- Hangs a potted power converter upright under an equipment deck.
- 100 a year.
- Datum: the deck's underside, midway between two M3 threads that lie 20 mm apart in x; y points to the converter.
- The converter weighs 240 g and measures 56 × 28 × 88 mm. Its back stands at y = 12 and its top 4 mm under the deck. Cooling fins face away and need free air.
- Its back has two M3 threads: at x = −10, 20 mm down, and at x = 10, 74 mm down.
- All screws go in from below or from behind the converter, before the deck enters the hull.
- A hard set-down gives ten times the converter's weight, 24 N.
- Closed, damp hull; warm converter.

Two faces at a right angle need joining, one under the deck and one behind the converter. A strip of 2 mm aluminium 5052, laser-cut and bent once, does it without tooling, and carries some of the converter's heat up to the deck.

The foot points away from the converter, so its screws can be reached from below. It is 18 mm long. The converter's middle hangs 26 mm from the foot's screws, so a hard set-down bends the foot with 24 × 26 = 624 N mm. Across the two 3.4 mm holes, 29 mm of width is left, and the stress is 32 MPa. That is far below what the sheet can stand.

The web is 36 mm wide, which leaves 6.3 mm beside each hole, and 84 mm deep, 10 mm past the lower screw's axis. The bend has a 2 mm inside radius, equal to the sheet.

The part in CadQuery (millimetres):

```python
"""Converter hanger. The origin lies at the brief's y = 12, in the plane of the converter's back; x and z are the brief's."""

import cadquery as cq

SHEET = 2  # thickness of the aluminium
CLEAR = {1.6: 1.8, 2: 2.4, 2.5: 2.9, 3: 3.4, 4: 4.5, 5: 5.5}  # clearance holes
HANGER_W = 36
HANGER_FOOT = 18
HANGER_DROP = 84
HANGER_SCREWS, CONVERTER_SCREWS = [(-10, -12), (10, -12)], [(-10, -20), (10, -74)]


def angle_sheet(width, foot, drop):
    """A bent angle with its outer corner on the origin: the foot lies along -y under z = 0, the web hangs down."""
    return (
        cq.Workplane("YZ")
        .moveTo(-2 * SHEET, 0)
        .lineTo(-foot, 0)
        .lineTo(-foot, -SHEET)
        .lineTo(-2 * SHEET, -SHEET)
        .tangentArcPoint((-SHEET, -2 * SHEET), relative=False)
        .lineTo(-SHEET, -drop)
        .lineTo(0, -drop)
        .lineTo(0, -2 * SHEET)
        .tangentArcPoint((-2 * SHEET, 0), relative=False)
        .close()
        .extrude(width / 2, both=True)
        .edges("(|Z and <Y) or (|Y and <Z)")
        .fillet(2)
    )


result = (
    angle_sheet(HANGER_W, HANGER_FOOT, HANGER_DROP)
    .copyWorkplane(cq.Workplane("XY"))
    .pushPoints(HANGER_SCREWS)
    .circle(CLEAR[3] / 2)
    .cutBlind(-SHEET)
    .copyWorkplane(cq.Workplane("XZ"))
    .pushPoints(CONVERTER_SCREWS)
    .circle(CLEAR[3] / 2)
    .cutBlind(SHEET)
)
```
